- Sits between a slider's bearing and the circlip that keeps it in, and passes the push from one to the other.
- Datum: the slider's axis. A 27.8 mm tube runs through the middle with up to 0.15 mm of sideways play.
- The slider's mouth is 37 mm in diameter.
- On one side, the bearing's end face runs from 31.6 to 33.5 mm in diameter. Inside it lies a rubber wiper, 31 mm outside, that must not come out.
- On the other side, the circlip's inner edge lies at 29.4 mm in diameter on its two lugs, 31.8 mm at its back and up to 34.6 mm beside the lugs.
- Push: up to 440 N.
- The parts behind add up differently from slider to slider, by up to 0.25 mm each way, yet only 0.05 mm of end play is wanted.
- Magnets close by; dusty air. 6,000 a year.

In places the circlip's inner edge lies outside the bearing's end face, so the two would not meet all round. A flat ring between them spreads the push.

It is 36.8 mm outside, which drops into the 37 mm mouth. The 29 mm bore stays 0.6 mm clear of the tube, more than the play, and covers the outer 1 mm of the wiper.

The nominal thickness is 2 mm. The ring is also the cheapest place to take up the spread in length, so it is faced in grades 0.05 mm apart and picked by gauge. Turning from tube makes that easy.

Aluminium isn't drawn to the magnets and doesn't divert their field, and black anodising protects it. The edges are broken by 0.2 mm.

The part in FreeCAD (millimetres):

```python
"""End spacer."""

import FreeCAD as App
import Part
from FreeCAD import Vector

SPACER_D, SPACER_BORE, SPACER_T, SPACER_EDGE = 36.8, 29, 2, 0.2
d = SPACER_D
bore = SPACER_BORE
t = SPACER_T
edge = SPACER_EDGE

part = Part.makeCylinder(d / 2, t).cut(Part.makeCylinder(bore / 2, t))
if edge:
    part = part.makeChamfer(edge, [e for e in part.Edges if isinstance(e.Curve, Part.Circle)])

result = part
Part.show(result)
```
